The right wheel of a robot vacuum hangs on a gearbox that swings by 29 degrees, and this part closes it. Measured from the pivot axis, with x toward the axle, y down and z outward, the gear case ends at z = 13. Its outline is a 31 mm wide slot shape from x = -15.5 to 75, with screw holes at (13, ±11.8) and (77, 0). Three 2 mm gear pins at x = 11.5, 25.9 and 42.7 reach z = 16.5. The axle's outer bush, 8 x 4 mm with a 10 x 1 flange inside, sits at x = 59.5. An 8.4 mm saddle in a 2.4 mm ABS wall, whose inner face is at z = 18, carries the outer pivot. A spring pulls rearward with 15.5 N in the plane z = 14, 30 mm above the pivot. When the wheel hangs, the part must also push a switch lever 14 mm behind and 19 mm above the pivot. It reaches the spring and the lever through a 3.2 mm slot in the housing's roof, which lies 15.5 to 17.7 mm above the pivot, and it must stop the swing on the slot's end, 15.5 mm behind the pivot. It works in dust; 20,000 are made a year.

One moulding can close the case, carry the outer pivot and take the spring. The pivot turns dry in ABS, so I choose acetal for its low friction and wear.

The plate is 2 mm thick. Its horn is 10 mm wide and has a 3 mm eye for the spring. The spring pulls in the plate's middle plane, so it does not twist the horn. At the case's edge the bending stress is 15.5 N x 14.5 mm / 33 mm³ = 7 MPa, low enough for a load that never goes away. But sharp corners between the horn and the round outline would raise it about threefold, to some 20 MPa, and acetal is sensitive to notches. So both corners have a 2 mm radius, which keeps it to about 11 MPa. The radius ends 17.5 mm from the pivot, well short of where the horn meets the lever and the slot's end, 23 mm out. As the arm drops, the same horn pushes the switch lever. At 29 degrees it meets the slot's end and stops the arm. If a raised wheel is let go in the air, the spring brings up to 15.5 N x 30 mm x 0.51 rad = 0.24 J to that stop; the horn has still to be tried under this knock, on the first mouldings.

The 8 mm trunnion passes right through the saddle, and an 11 mm shoulder stops 0.3 mm short of the wall. It is hollow, which avoids a thick lump and a sink. Low bosses give the gear pins blind ends at z = 16.6, and a 12 mm boss holds the bush. All of them stay below z = 18.

CAD program (FreeCAD, mm):

```python
"""Right gearbox cover."""

import math
import FreeCAD as App
import Part
from FreeCAD import Vector

DRAFT = 0.6
PLAY = 0.3
LEAD_IN = 0.3
SMALL_BOSS_D = 4.8
SMALL_CLEAR_D = 2.4
BUSH_D, BUSH_L, BUSH_FLANGE_D, BUSH_FLANGE_T = 8.0, 4.0, 10.0, 1.0  # the flanges lie inside, so the axle's gear shuts the bushes in
WHEEL_STAGES = [(0.5, 14, 32), (0.6, 12, 36), (0.7, 12, 36), (0.7, 12, 36)]  # module, pinion, wheel
GEAR_PIN_D = 2.0
GEAR_PIN_L = 16.0
PIN_SLIP_D = GEAR_PIN_D + 0.04
WHEEL_U = [sum(m * (a + b) / 2 for m, a, b in WHEEL_STAGES[:k]) for k in range(5)]
ARM = WHEEL_U[-1]
CASE_X = 129.0
CASE_R = 15.5
CASE_H = 13.0
LID_T = 2.0
PIN_FOOT_Z, PIN_CAP_Z = 0.5, 17.2  # the gear pins are shut in between blind seats
GATE_R, GATE_RELIEF = 3.0, (2.0, 0.4)  # a gear's gate from its axis, and the width and depth of the groove in which its vestige runs
CASE_SCREWS = [(13, 11.8), (13, -11.8), (ARM + 17.5, 0)]
TRUNNION_D = 8.0
HORN_H = 30.0
HORN_W = 10.0
HORN_ROOT_R = 2.0  # acetal is sensitive to notches, and the spring never lets go
WELL_X = (107.0, 147.0)
WELL_WALL = 2.4


def tan(a):
    return math.tan(math.radians(a))


def plate(x0, x1, y0, y1, r):
    """A piece of the lid with round corners."""
    (x0, x1), (y0, y1) = sorted((x0, x1)), sorted((y0, y1))
    centres = [(x1 - r, y0 + r), (x1 - r, y1 - r), (x0 + r, y1 - r), (x0 + r, y0 + r)]
    rounds = []
    for k, (x, y) in enumerate(centres):
        angles = [math.radians(90 * k + a) for a in (-90, -45, 0)]
        rounds.append([Vector(x + r * math.cos(a), y + r * math.sin(a), CASE_H) for a in angles])
    edges = []
    for (start, middle, end), following in zip(rounds, rounds[1:] + rounds[:1]):
        edges.append(Part.Arc(start, middle, end).toShape())
        if (following[0] - end).Length > 1e-6:
            edges.append(Part.LineSegment(end, following[0]).toShape())
    return Part.Face(Part.Wire(edges)).extrude(Vector(0, 0, LID_T))


def pin(x, y, d, z0, z1):
    """Round, d across at z0, narrowing toward z1."""
    return Part.makeCone(d / 2, d / 2 - (z1 - z0) * tan(DRAFT), z1 - z0, Vector(x, y, z0))


def rod(x, y, d, z0, z1):
    return Part.makeCylinder(d / 2, z1 - z0, Vector(x, y, z0))


def bore(x, y, d, mouth, end):
    """A hole with a lead-in at its mouth."""
    lead_in = Part.makeCone(d / 2 + 2 * LEAD_IN, d / 2, 2 * LEAD_IN, Vector(x, y, mouth - LEAD_IN))
    return lead_in.fuse(rod(x, y, d, mouth + LEAD_IN, end))


def gate_relief(u, z):
    """A ring groove round a gear pin, in the face at z, for the vestige of the gear's gate."""
    width, depth = GATE_RELIEF
    return rod(u, 0, 2 * GATE_R + width, z - depth, z + depth).cut(rod(u, 0, 2 * GATE_R - width, z - depth, z + depth))


side = 1

top, end = CASE_H + LID_T, WELL_X[1] - CASE_X
cover = plate(-CASE_R, ARM + CASE_R, -CASE_R, CASE_R, CASE_R)
ear = plate(ARM, CASE_SCREWS[2][0] + 2.6, -2.6, 2.6, 2.5)
# Horn with the spring's eye
horn = plate(-HORN_W / 2, HORN_W / 2, 0, -side * (HORN_H + HORN_W / 2), HORN_W / 2 - 0.5)
horn = horn.cut(rod(1, -side * HORN_H, 3, CASE_H - 1, top + 1))
cover = cover.multiFuse([ear, horn]).removeSplitter()

# Round corners where the horn leaves the outline
corners = [
    e for e in cover.Edges
    if e.BoundBox.ZLength > LID_T / 2
    and abs(abs(e.CenterOfMass.x) - HORN_W / 2) < 0.1
    and abs(e.CenterOfMass.y) < CASE_R + 1
]
cover = cover.makeFillet(HORN_ROOT_R, corners)

# Outer pivot with its shoulder, seat of the bush, and pin seats
cover = cover.multiFuse([
    rod(0, 0, TRUNNION_D + 3, top, end - PLAY),
    rod(0, 0, TRUNNION_D, top, end + WELL_WALL + PLAY),
    rod(ARM, 0, BUSH_D + 4, top, CASE_H + BUSH_L),
]).removeSplitter()
cover = cover.cut([pin(0, 0, 4.4, CASE_H - 1, end + 1)] + [rod(u, v, SMALL_CLEAR_D, 10, 20) for u, v in CASE_SCREWS])
cover = cover.cut(rod(ARM, 0, BUSH_FLANGE_D + 0.2, CASE_H, CASE_H + BUSH_FLANGE_T))
cover = cover.cut(bore(ARM, 0, BUSH_D - 0.08, CASE_H + BUSH_FLANGE_T, 20))

# Blind seats in a lid for the far ends of the gear pins
cover = cover.multiFuse([pin(u, 0, SMALL_BOSS_D, CASE_H + 1, PIN_CAP_Z) for u in WHEEL_U[1:4]]).removeSplitter()
cover = cover.cut([bore(u, 0, PIN_SLIP_D, CASE_H, PIN_FOOT_Z + GEAR_PIN_L + 0.1) for u in WHEEL_U[1:4]])
cover = cover.cut(gate_relief(WHEEL_U[2], CASE_H))

result = cover.removeSplitter()
Part.show(result)
```
